We store a folding hand crank inside the front panel of a circuit breaker's cradle. It lies there stretched out straight, and you are designing its front link, which the hand holds when the crank is unfolded.

Take the panel's face as zero, depth rearward. The store is a round bore, 18 mm wide to a depth of 22 and 16.6 mm beyond. Its mouth lies in a dished finger recess, 6 mm deep at the bore's sides but only 3 mm deep at 10 mm below its axis. The link may stand up to 5 mm proud of the face, and two fingers must be able to pull the whole crank out by it.

The next link is a flat steel arm, 6 mm thick and 14 mm wide, with a round end and a 4.5 mm hole. Its hinge lies 56 mm deep on a 4 mm pin and must fold 90° either way. In use the hand pushes sideways, along the hinge pin, with up to 150 N. Dry indoor use; 2,000 a year.

The bore sets the diameter: 16 mm, which slides in 16.6. The hand's push acts along the hinge pin, so the pin doesn't resist it; the fork does, by gripping the flat arm. With a 6.5 mm slit in the 16 mm link, each cheek is only 4.75 mm thick at its middle. That calls for steel, and I use C45 bar.

The slit is 15 mm deep with the hinge at its centre. The arm's round end, 7 mm in radius, then clears the floor by 0.5 mm and can swing both ways. A 4 mm cross hole holds the pin, and the arm's larger hole turns on it.

The front end stands 3 mm proud. A plain 16 mm link passes the whole bore, and a push of 9 mm takes its end level with the recess's floor, out of the fingers' reach. So the front end is a head 20 mm wide, from 3 mm proud to 2 mm deep: it can't enter the 18 mm bore. Pushed in by 1 mm, its lower edge meets the dished recess, and at its sides 3 mm stay free for the fingers to pull behind its rim. Both ends have 1 mm chamfers for the hand and for finding the bore. All of it is turned from 20 mm bar, then slit and drilled: 66.5 mm long, no tooling.

The part in OpenSCAD (millimetres):

```openscad
// Crank grip.

$fn = 96;

CRANK_HINGES_Y = [56, 120];
CRANK_D = 16;
CRANK_FORK = [6.5, 15];

lead = 1;  // chamfer at both ends
eps = 0.01;

module crank_fork(hinge) {
    wide = CRANK_FORK[0];
    deep = CRANK_FORK[1];
    translate([-wide / 2, hinge - deep / 2, -(CRANK_D + 1) / 2])
        cube([wide, deep + eps, CRANK_D + 1]);
    translate([0, hinge, 0])
        rotate([0, 90, 0])
            cylinder(d = 4, h = 2 * CRANK_D, center = true);
}

module crank_grip() {
    start = -3;
    end = CRANK_HINGES_Y[0] + CRANK_FORK[1] / 2;
    r = CRANK_D / 2;
    head_r = 20 / 2;  // can't enter the store's 18 mm bore

    difference() {
        rotate([-90, 0, 0])
            rotate_extrude()
                polygon([
                    [0, start],
                    [head_r - lead, start],
                    [head_r, start + lead],
                    [head_r, 2],
                    [r, 2],
                    [r, end - lead],
                    [r - lead, end],
                    [0, end]
                ]);
        crank_fork(CRANK_HINGES_Y[0]);
    }
}

crank_grip();
```
